This is the foremost frame in the wooden body of a small unmanned aircraft, 60 a year; it holds the skins in shape, lets the battery lie through it, and takes up to 250 N upward from a keel when the nose lands. Heights are from the battery tray's underside: the skins' inner faces are 120.4 mm apart and lie at −19.1 and 97.7 mm with 10 mm upper corners, while mouldings fill the lower corners, 3 mm deep and 16 mm along each skin. An 88 mm wide tray and battery pass through up to 84 mm; against each side run a rail 4 mm thick from 68 to 85 mm and a strip 8 mm wide from −3 to 0, the keel's tenon is 16 mm wide and 12 mm high, 37 mm to starboard, a 40 mm hatch tongue slides in under the roof, and a thin hose passes 54 mm to either side at 35 mm, with a thin cable above the starboard one at 41 mm.

Everything here meets at right angles to one plane, so a flat plate of 4 mm birch plywood, laser-cut, does the whole job and locates its neighbours by its notches.

The opening is 96.2 mm wide and 86.6 mm high. That leaves the battery 4 mm at each side and 1.6 mm above, and a rim of 12 mm round the top and sides. The rail notches leave 7.9 mm of that rim and the tongue's notch, 42 mm wide and 3.5 mm deep, leaves 8.5 mm. The opening's corners have a radius of 6 mm, which clears the tray's lower edges by 0.7 mm. At 8 mm they would clear them by only 0.02 mm, which is less than a laser cut in plywood holds.

The sill is deeper, at 18 mm, because the keel takes 12.1 mm out of it; 5.9 mm stays above the tenon to receive its push. A 5 × 12 mm upright slot in each side passes the hoses and the cable. It is narrow so that about 3.5 mm of wood remains on both sides of it. The glued notches have 0.1 mm of room for the bond.

The model, in OpenSCAD:

```openscad
/* Nose frame. Frames 1 to 3 are hoops, 4 stands open under the wing, and 5 is the bulkhead that carries the motor box.
The solid's x runs to starboard, y up and z aft; y = 0 lies 110 above the battery tray's underside. */

$fn = 96;

POD_SKIN = 1;
EDGE_LAND = 6;  // the leading edges and the pod's lower corners are spruce mouldings, rebated this wide for the skins, as plywood takes no bend so tight
POD_PLY = 4;
HEAVY_PLY = 12;
GLUE = 0.1;  // bond line
FAR = 2000;
POD_X = [-420, 289];
POD_HALF = [61, 75];
POD_BELLY = [-130, -140];
POD_TOP = [-12, 16];  // the top is given at the nose seam and at x = 0
POD_CORNER = 11;
CORNER_WALL = 4;
TONGUE_WIDTH = 40;
FRAME_X = -410;
FRAME_RIM = 12;
FRAME_SILL = 18;
RAIL_Z = [-42, -25];
LONGERON = 8;
DECK_Z = -110;
NOSE_SKID_Y = 37;
KEEL_TENON = 16;
STATIC_Z = -75;
STATIC_WAY = 54;
STATIC_SLOT = [5, 12];

IN_POD = POD_SKIN + GLUE;

function along_pod(ends, x) = ends[0] + (ends[1] - ends[0]) * (x - POD_X[0]) / (POD_X[1] - POD_X[0]);
function pod_half(x) = along_pod(POD_HALF, x);
function pod_belly(x) = along_pod(POD_BELLY, x);
function pod_top(x) = POD_TOP[1] + (POD_TOP[0] - POD_TOP[1]) * x / POD_X[0];

// A corner moulding's upper edge, with its bond line. Toward the nose, the longeron tapers and lies on it.
function corner_top(x) = pod_belly(x) + POD_CORNER + EDGE_LAND + GLUE;

module box(x0, x1, y0, y1, corner = 0) {
    if (corner > 0)
        offset(r = corner)
            translate([x0 + corner, y0 + corner])
                square([x1 - x0 - 2 * corner, y1 - y0 - 2 * corner]);
    else
        translate([x0, y0])
            square([x1 - x0, y1 - y0]);
}

module both_sides() {
    children();
    mirror([1, 0]) children();
}

module pod_face(x, inset = 0) {
    half = pod_half(x) - inset;
    box(-half, half, pod_belly(x) + inset, pod_top(x) - inset, POD_CORNER - inset);
}

// What the two corner mouldings take of the pod's section, up to the floors.
module corner_rooms(x, gap) {
    lip = pod_half(x) - POD_CORNER - EDGE_LAND - gap;
    difference() {
        both_sides() box(lip, FAR, -FAR, DECK_Z);
        pod_face(x, CORNER_WALL + gap);
    }
}

module static_slot() {
    reach = (STATIC_SLOT[1] - STATIC_SLOT[0]) / 2;
    hull()
        for (y = [-reach, reach])
            translate([0, y]) circle(d = STATIC_SLOT[0]);
}

KEEL_TENON_Y = [NOSE_SKID_Y - KEEL_TENON / 2, NOSE_SKID_Y + KEEL_TENON / 2];

inside = pod_half(FRAME_X) - IN_POD;
belly = pod_belly(FRAME_X) + IN_POD;
top = pod_top(FRAME_X) - IN_POD;
corner = 6;  // the battery tray's lower edges pass close to the nose frame's corners

linear_extrude(height = POD_PLY)
    difference() {
        pod_face(FRAME_X, IN_POD);
        corner_rooms(FRAME_X, GLUE);
        box(FRAME_RIM - inside, inside - FRAME_RIM, belly + FRAME_SILL, top - FRAME_RIM, corner);

        // longerons and rails
        both_sides() {
            box(inside - LONGERON - GLUE, FAR,
                max(DECK_Z - LONGERON, corner_top(FRAME_X + POD_PLY)) - GLUE, DECK_Z + GLUE);
            box(inside - POD_PLY - GLUE, FAR, RAIL_Z[0] - GLUE, RAIL_Z[1] + GLUE);
        }

        // keel tenon
        box(KEEL_TENON_Y[0] - GLUE, KEEL_TENON_Y[1] + GLUE, -FAR, belly + HEAVY_PLY + GLUE);

        // tongue
        box(-TONGUE_WIDTH / 2 - 1, TONGUE_WIDTH / 2 + 1, top - 3.5, FAR);

        for (x = [-STATIC_WAY, STATIC_WAY])
            translate([x, STATIC_Z + 3]) static_slot();
    }
```
